A robot-carried electric spindle needs its rear end closed against metal dust and splashes (IP64) by a piece that also carries the cable gland and clamps the rear bearing's seat, which centres itself in the steel sleeve. Measured rearwards from that seat's rear face, where only the area outside 32.6 mm diameter may be pressed, the sleeve has an M37 x 0.75 thread to 6.5 mm, a smooth 37.3 mm bore to 8 mm for a 35.5 x 1 mm O-ring, and its end face at 9 mm; the gland, on the axis, has an M12 x 1.5 thread 6 mm long and a 12 x 1 mm O-ring under its hexagon. Five wire joints and their slack need a space 32 mm across and 28 mm deep, and the piece must draw through a 40 mm clamp, end within 59 mm of the seat and weigh little, at 2,000 a year.

Since the sleeve centres the bearing seat, this cap locates no bearing and can be aluminium. With about 17 cm³ of metal, that saves 17 x (7.8 - 2.7) = 87 g against steel. It is turned from 6061-T6 bar, which needs no tooling at 2,000 a year, and anodised against splashes with the threads masked.

The spigot is 9.3 mm long and the sleeve ends at 9 mm, so the cap clamps the seat and leaves a 0.3 mm seam instead of landing on the sleeve first. Its 32.6 mm bore keeps the pressure on the permitted ring and, 30 mm deep, houses the wire joints.

A 35.7 mm groove leaves 0.8 mm for the 1 mm O-ring, a 20% squeeze. The recess under the gland is 0.8 mm deep for the same squeeze. The 6 mm end wall matches the gland's thread, so nothing sticks out among the wires.

The outside is a smooth 39.7 mm, which passes the clamp; a strap wrench turns it.

CAD program (CadQuery, mm):

```python
"""Rear cap."""

import cadquery as cq

BODY_D, BODY_L = 40, 163  # clamping diameter 40 h6
END_D = BODY_D - 0.3  # the cap passes freely through the clamp
SEAM = 0.3  # the cap clamps the rear seat before its flange seats
LEAD_IN = 0.6  # chamfer at the start of a fine thread
SEAT_AT = 119
SEAT_W = 8
SLEEVE_END_AT = 136
CAP_THREAD = 37
CAP_AT = SEAT_AT + SEAT_W
CAP_L, CAP_SPIGOT_L, CAP_ROUND = BODY_L - CAP_AT, SLEEVE_END_AT + SEAM - CAP_AT, 2
CAP_BORE, CAP_WALL, CAP_GROOVE_D, CAP_GROOVE_W, CAP_GROOVE_Z = 32.6, 6, 35.7, 1.5, 6.5
PORT_RECESS_D = 14.4
PORT_RECESS_DEEP = 0.8
GLAND_THREAD = 12


def section(*corners):
    """Half the section of a round piece, from its (diameter, z) corners."""
    return cq.Workplane("XZ").polyline([(d / 2, z) for d, z in corners]).close()


floor, recess = CAP_L - CAP_WALL, CAP_L - PORT_RECESS_DEEP
cap = (
    section(
        (CAP_BORE, 0), (CAP_THREAD - 2 * LEAD_IN, 0), (CAP_THREAD, LEAD_IN), (CAP_THREAD, CAP_SPIGOT_L),
        (END_D, CAP_SPIGOT_L), (END_D, CAP_L), (PORT_RECESS_D, CAP_L), (PORT_RECESS_D, recess),
        (GLAND_THREAD, recess), (GLAND_THREAD, floor), (CAP_BORE, floor))
    .revolve(360, (0, 0), (0, 1))
    .faces(">Z").edges(cq.selectors.RadiusNthSelector(-1)).fillet(CAP_ROUND)
)
groove = (
    cq.Workplane("XY").workplane(offset=CAP_GROOVE_Z)
    .circle(BODY_D / 2).circle(CAP_GROOVE_D / 2).extrude(CAP_GROOVE_W)
)

result = cap.cut(groove)
```
